The travelling bridge of a car wash carries a junction box near one end and a water valve and a foam valve near the other, and each set needs a level base on the bridge's beams. Measured along the bay from the centre of the box, one beam's top runs from 200 to 150 mm in front and another, level with it, from 5 to 45 mm behind. The box is 200 mm wide and 300 mm long, weighs about 2.5 kg and has M4 screws on 216 by 200 mm centres; each valve weighs 1.3 kg, has a foot of 76 by 30 mm with two M6 screws 60 mm apart, and an M6 earth screw is needed beside them. Fans shake the bridge, spray reaches it, its steelwork is protected after welding, nobody can hold a nut from below, and 600 bases are needed a year.

One plate does both jobs: it has the holes for the box and for the valves, so all 600 are alike and either end of the bridge takes any of them. It is laser-cut from 6 mm S235, welded across the two beams and galvanized with the bridge.

All the holes are tapped, four M4 and five M6, so every screw goes in from above. The plate's thickness gives an M6 screw one diameter of thread. The threads are masked from the zinc.

The plate is 240 mm wide, which leaves 12 mm outside the box's screws. It starts flush with the first beam's front face and ends 155 mm behind the box's centre, 5 mm past the box. The valves sit side by side, 90 mm apart, which leaves 14 mm between their feet.

The model, in build123d:

```python
"""Service deck."""

from build123d import *

BRIDGE_EARTH = (-95, -110)
SERVICE_W = 240
SERVICE_L = 400
SERVICE_T = 6
BOX = (200, 300, 120)
BOX_FEET = 200
VALVES = ((45, -60), (-45, -60))
VALVE_SCREWS = 60
HIGH = (Align.CENTER, Align.CENTER, Align.MAX)


def grid(dx, dy, x=0, y=0):
    return [(x + i * dx / 2, y + j * dy / 2) for i in ((-1, 1) if dx else (0,)) for j in ((-1, 1) if dy else (0,))]


def anticlockwise(points):
    turn = sum(p[0] * q[1] - q[0] * p[1] for p, q in zip(points, [*points[1:], points[0]]))
    return list(points if turn > 0 else reversed(points))


def outline(points, plane=Plane.XY):
    """A closed outline; a third number rounds that corner."""
    points = anticlockwise(points)
    with BuildSketch(plane) as sketch:
        Polygon(*[p[:2] for p in points], align=None)
        for x, y, radius in (p for p in points if len(p) == 3):
            fillet(sketch.vertices().sort_by_distance((x, y, 0))[0], radius)
    return sketch.sketch


def rectangle(x0, x1, y0, y1, radius=0, plane=Plane.XY):
    return outline([(x, y, radius)[: 3 if radius else 2] for x, y in ((x0, y0), (x1, y0), (x1, y1), (x0, y1))], plane)


def holes(d, points, plane=Plane.XY, depth=None):
    """Drills through the piece, or with a flat floor to a depth under the plane."""
    with Locations(plane), Locations(*points):
        Cylinder(d / 2, depth, align=HIGH, mode=Mode.SUBTRACT) if depth else Hole(d / 2)


def box_feet(size, x=0, y=0):
    return grid(size[0] + 16, BOX_FEET, x, y)


VALVE_HOLES = [p for x, y in VALVES for p in grid(VALVE_SCREWS, 0, x, y)]

with BuildPart() as deck:  # one carries the valves, the other the junction box
    extrude(rectangle(-SERVICE_W / 2, SERVICE_W / 2, -SERVICE_L / 2, SERVICE_L / 2 - 45, 10), SERVICE_T)
    holes(4, box_feet(BOX))
    holes(6, [*VALVE_HOLES, BRIDGE_EARTH])

result = deck.part
```
